- Purpose: keep chamber debris out of a vacuum pump's blades, which spin 39.5 mm below. Flakes and the odd loose screw fall from above; nothing over 5 mm across may pass.
- Gas flow: the port should pump nitrogen at 600 L/s. The pump alone is estimated at 470 L/s, so block as little as possible.
- Seat, measured down from the inlet flange's top face: a recess 153 mm across ends at 4.5 mm in a flat ledge, which runs in to a 150 mm throat.
- Hold-down: a centring ring's lip, 150 mm inside and 152.7 mm outside, ends 4 mm below the same face.
- Handling: it is lifted out upward for washing, once the ring is off.
- Surroundings: 5e-8 mbar, bakes at 100 °C, air, nitrogen and argon. The pump is vented slowly.
- Quantity: 300 a year.

Two demands pull against each other here: stop anything over 5 mm, and leave the port open. I use hexagonal openings, 3.6 mm across flats and 4.2 mm across corners. A slim screw can still pass endwise.

Hexagons at 4.4 mm pitch leave an even web of 0.8 mm all round, wide enough for our laser. The meshed area is then (3.6 / 4.4)² = 67% open. I estimate that the screen brings the pump from 470 down to 400 L/s, which has to be tested. That misses the port's 600 L/s by 200, and 130 of those would be missing with no screen at all. No mesh can win them back. The screen acts as a conductance of 1 / (1/400 − 1/470) ≈ 2,700 L/s in series, so the pump alone would have to reach 1 / (1/600 − 1/2,700) ≈ 770 L/s, 64% more than now. I wouldn't count on reshaped blades for that much at the pump's 24,000 rpm. Blades like the present ones pump at best in step with their speed, so they would need at least 24,000 × 770 / 470 ≈ 39,000 rpm, and the motor is made for 24,000.

I see no cure within the brief, so the choice is the lead engineer's: a faster rotor with a new motor, or a larger pump with a wider port, which would also need a larger screen. Until one of them is made, the port misses its need.

The disc is 0.5 mm thick, to fill the space between ledge and lip, and 152.4 mm across, to drop into the recess with 0.3 mm of play a side. The openings stop within 148.2 mm, which leaves a plain rim at least 2 mm wide, and its outer 1.2 mm rests on the ledge. One plain patch near the rim is there to lift it by.

It is laser cut from flat 304 sheet, which takes washing and baking without a coating. At 300 a year a piercing tool for over 900 holes wouldn't pay.

The part in CadQuery (millimetres):

```python
"""Screen. Its underside is at z = 0, on the ledge 4.5 mm below the inlet flange's top face; z points up."""

from math import cos, dist, hypot, pi, sin, sqrt
import cadquery as cq

SCREEN_T, SCREEN_R, MESH_R, MESH_PITCH, MESH_AF = 0.5, 76.2, 72, 4.4, 3.6  # webs of 0.8 for the laser
GRIP_AT, GRIP_R = (-13, 70), 6  # the plain patch by which the screen is lifted


def mesh_cells():
    steps = range(-30, 31)
    cells = [((i + j % 2 / 2) * MESH_PITCH, j * MESH_PITCH * sqrt(3) / 2) for j in steps for i in steps]
    return [cell for cell in cells if hypot(*cell) < MESH_R and dist(cell, GRIP_AT) > GRIP_R]


corner_r = MESH_AF / sqrt(3)
corners = [cq.Vector(corner_r * cos(a), corner_r * sin(a), 0) for a in [pi / 6 + k * pi / 3 for k in range(6)]]
cell = cq.Wire.makePolygon(corners, close=True)

rim = cq.Wire.makeCircle(SCREEN_R, cq.Vector(0, 0, 0), cq.Vector(0, 0, 1))
holes = [cell.moved(cq.Location(cq.Vector(x, y, 0))) for x, y in mesh_cells()]
screen = cq.Solid.extrudeLinear(rim, holes, cq.Vector(0, 0, SCREEN_T))

result = cq.Workplane(obj=screen)
```
